A drone's 10 litre spray tank is moulded from HDPE with a 3 mm wall. It needs a threaded neck for filling from a canister.

The neck stands on the flat top of a round bowl, which is the datum. The flat is 102 mm across, with an 80 mm hole in its middle. When the tank is full, liquid stands 11 mm below the flat, and the mouth should be at least 25 mm above the liquid. The clear opening must be 65 mm or more.

A bought cap closes it: 86 × 3 mm internal thread, 14 mm deep, with a flat gasket from 74 to 85.6 mm across. Customers tighten it by hand, often hard. The joint to the tank must stay tight against pesticides. We need 200 a year.

HDPE is hard to glue but welds well to itself, so the neck is HDPE too and is spin welded to the tank. At 200 a year it is turned from bar; a mould would not pay.

For the weld there is a flange 92 mm across and 2 thick, inside the bowl's 102 mm flat. A pilot of 79.8 mm below it centres the neck in the 80 mm hole and is as deep as the tank's wall, 3 mm.

The neck is 21 mm high, which puts its mouth 32 above the full tank's liquid. The bore is 76. Outside it is 86, with the 3 mm pitch thread over the top 14 mm. The mouth is chamfered by 1.8 to start the cap, and a flat ring 3.2 wide remains for the gasket.

CAD program (build123d, mm):

```python
"""Filler neck."""

from build123d import *

PILOT_PLAY = 0.1
TANK_Z = (186, 333)
TANK_WALL = 3
FILLER_D = 86
FILLER_PITCH = 3
FILLER_TOP = 354
DUCT_Z = (273, 308)
BOWL_Z = (DUCT_Z[0], TANK_Z[1])
FILLER_HOLE = 80
FILLER_BORE = 76
FLANGE = (3, 2)


def turned(points, axis=Axis.Z):
    """A solid of revolution from (radius, position along the axis) corners."""
    corners = [(r, 0, h) if axis == Axis.Z else (h, 0, r) for r, h in points]
    return Solid.revolve(Face(Wire.make_polygon(corners)), 360, axis)


FILLER_NECK = (FILLER_D, FILLER_PITCH, FILLER_TOP - BOWL_Z[1], FILLER_HOLE, FILLER_BORE)


def fitting_profile(d, pitch, length, hole, bore):
    """From the mouth of a threaded fitting to its pilot; z = 0 is the face that is welded to the tank."""
    return [(d / 2 - 0.6 * pitch, length), (d / 2, length - 0.6 * pitch), (d / 2, FLANGE[1]), (d / 2 + FLANGE[0], FLANGE[1]), (d / 2 + FLANGE[0], 0), (hole / 2 - PILOT_PLAY, 0), (hole / 2 - PILOT_PLAY, -TANK_WALL)]


def make_fitting(d, pitch, length, hole, bore):
    with BuildPart() as fitting:
        add(turned([*fitting_profile(d, pitch, length, hole, bore), (bore / 2, -TANK_WALL), (bore / 2, length)]))
    return fitting.part


result = make_fitting(*FILLER_NECK)
```
